A lifting suit's shoulder boom consists of two 4 mm plates, 11 mm apart. At the boom's root, this part joins the plates to each other and to the end of a frame rail.

Datum: the rail's front screw; x rearward, y up.

- Rail: M4 threads at (0, 0) and (35, 0), behind the inner plate. The outer plate doesn't reach these two screws.
- Both plates: M4 through screws at (81, 41), (100, 30) and (79, 12); 4 mm spring pins at (95, 40) and (78, -17).
- Load at the boom's tip, (-189, 154): 245 N downward in normal use. A snag can pull 435 N, up to 30° sideways.
- Keep clear of a 23 mm sheave at (117, 37) and of a winch within 46 mm of (64, -78).
- Worn on the back, so weight counts. 400 a year.

A snag's sideways share is 435 × sin 30° = 218 N. Acting 224 mm ahead of the rear rail screw, it makes 49 N m that tries to peel the boom off the rail. Held by the two rail screws, 35 mm apart, that is up to 1.4 kN on one of them. One screw alone would have no such lever.

The block therefore has a beam that runs past both rail screws, 15 mm high at the rear one, and on to the screws that grip both plates. It fills the whole 11 mm gap, so the plates clamp flat on it. Two reamed 4 mm holes take the pins, which stop the plates sliding on each other where screws in 4.5 mm holes would allow it.

Elsewhere there is only a 10 mm boss round each hole, joined by webs, to save weight. The shape is the same through its thickness, so it is milled from 7075 from one side, faced to the gap, and used on either boom.

The part in CadQuery (millimetres):

```python
"""Root block."""

from math import acos, atan2, cos, degrees, hypot, radians, sin
import cadquery as cq

CLEAR = {2: 2.4, 2.5: 2.7, 3: 3.4, 4: 4.5, 5: 5.5}
BACK_Y = 216
RAIL_Z = (175, 335)
RAIL_END_SCREWS = (5, 40)
BOOM_GAP = 11
INNER_FOOT = [(272, 341), (BACK_Y, 341), (BACK_Y, 168), (262, 168)]
OUTER_FOOT = [(280, 304), (250, 290), (BACK_Y + 3, 268), (BACK_Y + 3, 197), (232, 197), (295, 210.5)]
BOOM_PIN_D = 4
BLOCK_BOSS_D = 10
BLOCK_WEB = 5
ROOT_SCREWS, ROOT_PINS, ROOT_BEAM_W = [(302, 376), (321, 365), (300, 347)], [(316, 375), (299, 318)], 15


def polar(radius, angle, centre=(0, 0)):
    return centre[0] + radius * cos(radians(angle)), centre[1] + radius * sin(radians(angle))


def link(a, radius_a, b, radius_b):
    """Two circles and the tangents between them."""
    heading = degrees(atan2(b[1] - a[1], b[0] - a[0]))
    spread = degrees(acos((radius_a - radius_b) / hypot(b[0] - a[0], b[1] - a[1])))
    first = [polar(radius_a, heading + t, a) for t in (spread, 180, -spread)]
    second = [polar(radius_b, heading + t, b) for t in (-spread, 0, spread)]
    return (
        cq.Workplane("XY")
        .moveTo(*first[0])
        .threePointArc(first[1], first[2])
        .lineTo(*second[0])
        .threePointArc(second[1], second[2])
        .close()
        .extrude(BOOM_GAP)
    )


LOWER_FOOT_SCREWS, UPPER_FOOT_SCREWS = ([(BACK_Y + y, z) for y in RAIL_END_SCREWS] for z in RAIL_Z)


def boom_block(screws, pins, webs):
    """A boss round each screw and pin, joined by webs; drawn about its first screw."""
    shape = webs[0]
    for web in webs[1:]:
        shape = shape.union(web)
    for point in screws + pins:
        shape = shape.union(cq.Workplane("XY").moveTo(*point).circle(BLOCK_BOSS_D / 2).extrude(BOOM_GAP))

    face = shape.faces("<Z").val()
    outline = [w for grown in face.outerWire().offset2D(4.5) for w in grown.offset2D(-4.5)]
    windows = [w for wire in face.innerWires() for shrunk in wire.offset2D(-4.5) for w in shrunk.offset2D(4.5)]

    return (
        cq.Workplane("XY")
        .newObject(outline + windows)
        .toPending()
        .extrude(BOOM_GAP)
        .pushPoints(screws)
        .circle(CLEAR[4] / 2)
        .cutThruAll()
        .pushPoints(pins)
        .circle(BOOM_PIN_D / 2)
        .cutThruAll()
        .translate((-screws[0][0], -screws[0][1], 0))
    )


def webs_along(points):
    return [link(a, BLOCK_WEB / 2, b, BLOCK_WEB / 2) for a, b in zip(points, points[1:])]


def make_root_block():
    """Its beam brings the boom's twist to both screws in the upper rail."""
    front, ear = UPPER_FOOT_SCREWS
    half, boss = ROOT_BEAM_W / 2, BLOCK_BOSS_D / 2
    waist, elbow = ((y, INNER_FOOT[0][1] - half) for y in (ear[0], OUTER_FOOT[0][0]))
    chord, heel, neck = ROOT_SCREWS
    beam = [link(front, BLOCK_WEB / 2, waist, half), link(waist, half, elbow, boss), link(elbow, boss, neck, boss), link(neck, boss, heel, boss)]
    return boom_block(UPPER_FOOT_SCREWS + ROOT_SCREWS, ROOT_PINS, beam + webs_along([heel, ROOT_PINS[0], chord, neck, ROOT_PINS[1]]))


result = make_root_block()
```
